A small motor drives a model helicopter's rotor through one pair of gears. This part is the small gear on the motor's shaft.

- Wheel: 84 teeth, module 0.5, 20° pressure angle, profile shift -0.35, 3 mm wide, acetal. Centre distance 24 mm, reduction 7:1.
- Motor shaft: 2 mm, lightly knurled where the gear sits.
- Other parts lie 1 mm beyond each face of the wheel, and one of them turns the other way. The motor's own boss, 6.2 mm across, comes to 0.6 mm from the plane of the wheel's near face.
- The motor is changed with this gear in place, through a 7.7 mm hole.
- Peak torque at the wheel 0.25 N m; motor speed up to 14,000 rpm.
- Dry running, indoors and in calm air outdoors.
- 40,000 a year.

A 7:1 reduction from 84 teeth leaves 12 teeth. A standard 12-tooth gear is undercut, which needs a shift of at least (17 - 12)/17 = 0.29 to avoid. I use +0.35, which matches the wheel's -0.35 and keeps the centres at 24 mm. The tip diameter becomes 7.35 mm and passes the 7.7 mm hole.

The tooth force is 0.25 / 0.021 = 12 N. Brass C360 carries that easily, runs well against acetal and cuts cleanly, so the blank is turned and reamed from bar and the teeth are hobbed. Between the 2 mm bore and the tooth roots 1.55 mm of metal is left for the press fit.

The gear is 3.8 mm wide, so the 3 mm wheel stays fully engaged if the height is a little off, and the parts beyond it stay clear. One end of the bore has a lead-in for pressing.

The model, in build123d:

```python
"""Pinion."""

import math
from build123d import *

lead_in = 0.3
module = 0.5
pinion_teeth = 12
shift = 0.35
backlash = 0.05
pinion_w = 3.8
motor_shaft_d = 2


def polar(r, angle, z=0):
    return Vector(r * math.cos(math.radians(angle)), r * math.sin(math.radians(angle)), z)


def facing(at, way):
    """A place whose z axis points along way."""
    return Location(Plane(origin=at, z_dir=way))


def mouth(d, z, way=1):
    """The lead-in of a bore on the z axis, which runs from z upward (1) or downward (-1)."""
    return facing((0, 0, z), (0, 0, way)) * Solid.make_cone(d / 2 + lead_in, d / 2 - lead_in, 2 * lead_in)


def toothed(teeth, profile_shift):
    """The outline of an involute wheel, a tooth on the x axis."""
    pitch_r, pressure = module * teeth / 2, math.radians(20)
    base_r, tip_r, foot_r = pitch_r * math.cos(pressure), pitch_r + module * (1 + profile_shift), pitch_r - module * (1.25 - profile_shift)
    thickness = module * (math.pi / 2 + 2 * profile_shift * math.tan(pressure)) - backlash

    def half_angle(r):
        roll = math.acos(min(base_r / r, 1))
        return math.degrees(thickness / 2 / pitch_r + math.tan(pressure) - pressure - math.tan(roll) + roll)

    start_r, step, edges = max(base_r, foot_r), 360 / teeth, []
    radii = (start_r, (start_r + tip_r) / 2, tip_r)
    for k in range(teeth):
        rise, fall = ([polar(r, k * step + s * half_angle(r)) for r in radii] for s in (-1, 1))
        feet = [polar(foot_r, k * step + a) for a in (-half_angle(start_r), half_angle(start_r), step - half_angle(start_r))]
        edges += [Edge.make_three_point_arc(*rise), Edge.make_line(rise[2], fall[2]), Edge.make_three_point_arc(*fall[::-1]), Edge.make_line(feet[1], feet[2])]
        if start_r > foot_r:
            edges += [Edge.make_line(feet[0], rise[0]), Edge.make_line(fall[0], feet[1])]
    return Face(Wire(edges))


with BuildPart() as pinion:
    extrude(toothed(pinion_teeth, shift), amount=pinion_w, dir=(0, 0, 1))
    Hole(motor_shaft_d / 2)
    add(mouth(motor_shaft_d, pinion_w, -1), mode=Mode.SUBTRACT)

result = pinion.part
```
